The longest side skin of a carrier runs from 770 mm ahead of the middle to 1832.5 mm behind it, and from 100 to 580 mm above the floor, where a channel closes its top. A removable plate, 872 mm long, 425 mm high at its top and rounded 40 mm at its upper corners, sits flush in it amidships and carries the frame's tie force itself. Air must pass at 482 mm height into the bays behind: at 620 and 100 mm ahead of the middle, and 550 and 1470 mm behind it. Through the one at 550 mm an isolator's neck of 136 × 66 mm comes out on one side. A load arm's bracket, which stands from 18 to 110 mm behind the middle, pushes inward with 57 kN at 568 mm height, with a gusset below it. Twenty-four a year, used on both sides.

One plate of 12 mm S355, laser-cut, 2602.5 × 480 mm, covers the whole stretch without a seam.

The opening amidships is 875 mm wide and ends 426.5 mm above the floor, with 41.5 mm corners. That leaves a 1.5 mm gap round the removable plate. It is open at the bottom, so the plate can reach the skin's lower edge.

The isolator's neck sets the size of the vents: slots of 140 × 70 mm leave it 2 mm all round, and all four are alike. The one over the opening keeps only 20 mm of plate below it, which is acceptable because the tie force runs in the removable plate. It ends 48 mm short of the arm's bracket. The bracket pushes just under the top edge, where the channel backs the skin and the gusset spreads the push.

CAD program (OpenSCAD, mm):

```openscad
// Middle skirt.

$fn = 96;

DECK_Z = 800;
SKIRT_Z = 100;
SKIN = 12;
PLATE = 25;
BAND_H = 220;
BAND_Z = DECK_Z - BAND_H;
MODULE_Y = 2270;
BAY = 450;
BAY_IN = MODULE_Y - BAY;
FLOOR_FROM = BAY - PLATE / 2;
FLOOR_TO = BAY_IN + PLATE / 2;
SKIRT_GAP = 1.5;
HATCH_TOP = 425;
HATCH_R = 40;
PANEL_SEAM_Y = -770;
VENT = [140, 70];
VENT_Z = 482;
VENT_Y = [-620, -100, 550, 1470];

module slots(spots, size) {
    for (p = spots)
        translate(p)
            hull()
                for (s = [-1, 1])
                    translate([s * (size[0] - size[1]) / 2, 0])
                        circle(d = size[1]);
}

module window(at, size, r) {
    translate(at)
        offset(r = r)
            square([size[0] - 2 * r, size[1] - 2 * r], center = true);
}

module span(x0, x1, y0, y1) {
    translate([x0, y0])
        square([x1 - x0, y1 - y0]);
}

module skirt() {
    linear_extrude(height = SKIN)
        difference() {
            span(PANEL_SEAM_Y, FLOOR_TO, SKIRT_Z, BAND_Z);
            window([0, 0], [2 * FLOOR_FROM, 2 * (HATCH_TOP + SKIRT_GAP)], HATCH_R + SKIRT_GAP);
            slots([for (y = VENT_Y) [y, VENT_Z]], VENT);
        }
}

skirt();
```
